Three of these jaws carry the fingers of a robot gripper; 1,800 a year. Radii count from the gripper's axis with the jaw closed, heights from the slot's floor.
- Slot, in aluminium, sized before its hard coat: 26.5 mm wide, 37 deep, three grooves a side at 5, 13 and 21, each 5.5 mm wide and deep with 12° flanks, placed within 0.02 mm. Flank clearance 0.02 to 0.05 mm once coated; travel 16 mm outward.
- Drive: a T-shaped hook, head 19 × 5.94 mm, stem 9 mm, leaning inward at 35° as it rises. The head's inner face meets floor level at radius 34.6. It spans −1 to 13, climbs 23 mm and pulls 6.4 kN square to the slope.
- A cover lies 37 to 39.3 high, out to radius 34.2.
- Fingers: two M10 screws in 14 mm sleeves, which need H7 seats, at radii 45 and 77, 40 high; 3.2 kN, 50 mm above.
- Neighbouring jaws stand 120° away.

A hook dragging at 6.4 kN calls for a hard surface on a tough core: 16MnCr5, milled from flat bar, case-hardened and ground where it bears. The slot's grooves vary by 0.02 mm, so cheeks and flanks are ground to the measured slot. The ribs run straight through to let the wheel pass. Between them the sides stand back 0.3 mm, and only the plain cheeks above 26 mm guide sideways.

The T-slot is 20 mm wide and 6 mm deep behind 5 mm lips, and open at both ends for the cutter. The nose stops at radius 8.5, which keeps neighbouring jaws 1.5 mm apart. It also thins the lips above 28.6 mm, so at full opening the lower half of the hook carries the pull. The lips then bend at about 260 MPa, which this steel bears.

The inner end is stepped down to 36.2 mm to pass under the cover, and the finger face stands 0.7 mm above it.

The model, in CadQuery:

```python
"""Base jaw."""

from math import cos, radians, sin, tan
import cadquery as cq

EDGE = 0.5  # chamfer of rims and mouths
CHEEK_PLAY, RIB_PLAY = 0.07, 0.1  # in the guides, taken off the jaw; the hard coat takes up 0.03
GAP = 0.3  # faces that pass without bearing
RUN_OUT = 4  # drilled beyond a blind thread
POINT_SLOPE = tan(radians(20))  # of a 140 degree drill
WEDGE_ANGLE = 35
SLOT_W = 26.5
SLOT_DEPTH = 37
PORT_D = 9.728
RIBS, RIB_PITCH, RIB_Z = 3, 8, 5  # lowest rib above the slot's floor
RIB_ROOT, RIB_H, FLANK = 5.5, 5.5, 12
CHEEK_Z = 26  # the plain sides bear above this height
ROOT_FILLET = 0.5  # inside corners of the hardened pieces
RIB_LEVELS = [RIB_Z + n * RIB_PITCH for n in range(RIBS)]
JAW_STEP_R, JAW_END_R = 35, 86
JAW_NOSE_R, JAW_H = 8.5, 40  # fingers pass 0.7 over the centre cover
FINGER_R, FINGER_PITCH, FINGER_M, SLEEVE_D = 45, 32, 10, 14  # finger face: M10 with 14 H7 sleeve seats
SLEEVE_DEPTH, FINGER_THREAD = 4, 18
SLOPE_FOOT_R, LIP_T, HOOK_T = 28.5, 5, 6  # slanted inner face and T-slot, which stays under the cover when open
FINGER_HOLES = [(FINGER_R, 0), (FINGER_R + FINGER_PITCH, 0)]
HOOK_W, WEB_W = 19, 9
HOOK_ROOM = 1
COVER_GAP = 0.8  # over the jaws' inner ends, and to their steps when closed
TAP_DRILL = {3: 2.5, 5: 4.2, 6: 5, 10: 8.5, 12: 10.2, PORT_D: 8.8}


def slope(z):
    """Cross-section of a hook: x counts outward from the jaw's slanted face, z runs up the slope."""
    a = radians(WEDGE_ANGLE)
    return cq.Workplane(cq.Plane(origin=(SLOPE_FOOT_R, 0, z), xDir=(cos(a), 0, sin(a)), normal=(-sin(a), 0, cos(a))))


def tapped_hole(m, depth, edge=EDGE):
    """What a blind thread takes away: chamfer, thread, run-out and the drill's point."""
    core, end = TAP_DRILL[m] / 2, depth + RUN_OUT
    return (
        cq.Workplane("XZ")
        .polyline([(0, 0), (0, -end - core * POINT_SLOPE), (core, -end), (core, -depth - RUN_OUT / 2), (m / 2, -depth),
                   (m / 2, -edge), (m / 2 + edge, 0)])
        .close()
        .revolve(360, (0, 0), (0, 1))
    )


def guide_section(cheek_play=0, rib_play=0, gap=0):
    """Section of a slot with three trapezoid grooves a side; the jaw is smaller by its play where it bears, by gap elsewhere."""
    side, cheek = SLOT_W / 2 - gap, (SLOT_W - cheek_play) / 2
    root = RIB_ROOT - rib_play + 2 * gap * tan(radians(FLANK))
    tip = root - 2 * RIB_H * tan(radians(FLANK))
    points = [(side, gap)]
    for z in RIB_LEVELS:
        points += [(side, z - root / 2), (side + RIB_H, z - tip / 2), (side + RIB_H, z + tip / 2), (side, z + root / 2)]
    points += [(side, CHEEK_Z), (cheek, CHEEK_Z), (cheek, JAW_H)]
    return points + [(-y, z) for y, z in reversed(points)]


jaw = (
    cq.Workplane("YZ", origin=(JAW_NOSE_R, 0, 0))
    .polyline(guide_section(CHEEK_PLAY, RIB_PLAY, GAP))
    .close()
    .extrude(JAW_END_R - JAW_NOSE_R)
)
jaw = (
    jaw.edges("|X")
    .filter(lambda e: abs(e.Center().y) < SLOT_W / 2 and 1 < e.Center().z < CHEEK_Z - 1)
    .fillet(ROOT_FILLET)
)

# the inner end runs under the centre cover
step_z = SLOT_DEPTH - COVER_GAP
jaw = jaw.cut(
    cq.Workplane("XY", origin=(0, 0, step_z)).box(JAW_STEP_R, SLOT_W, JAW_H, centered=(False, True, False))
)
jaw = jaw.edges(cq.selectors.NearestToPointSelector((JAW_STEP_R, 0, step_z))).fillet(ROOT_FILLET)

# slanted face and T-slot
face = slope(0).center(-JAW_H / 2, 0).rect(JAW_H, 2 * SLOT_W).extrude(2 * JAW_H, both=True)
web_l = LIP_T + HOOK_T / 2
web = slope(0).center(web_l / 2, 0).rect(web_l, WEB_W + HOOK_ROOM).extrude(2 * JAW_H, both=True)
hook = (
    slope(0)
    .center(LIP_T + HOOK_T / 2, 0)
    .rect(HOOK_T - 2 * ROOT_FILLET, HOOK_W + HOOK_ROOM - 2 * ROOT_FILLET)
    .offset2D(ROOT_FILLET)
    .extrude(2 * JAW_H, both=True)
)
jaw = jaw.cut(face).cut(web).cut(hook)

jaw = (
    jaw.copyWorkplane(cq.Workplane("XY", origin=(0, 0, JAW_H)))
    .pushPoints(FINGER_HOLES)
    .cskHole(SLEEVE_D, SLEEVE_D + 2 * GAP, 90, depth=SLEEVE_DEPTH)
)
thread = tapped_hole(FINGER_M, FINGER_THREAD - SLEEVE_DEPTH)
for x, y in FINGER_HOLES:
    jaw = jaw.cut(thread.translate((x, y, JAW_H - SLEEVE_DEPTH)))
jaw = jaw.edges(cq.selectors.RadiusNthSelector(-2)).edges("<Z").fillet(ROOT_FILLET)

result = jaw
```
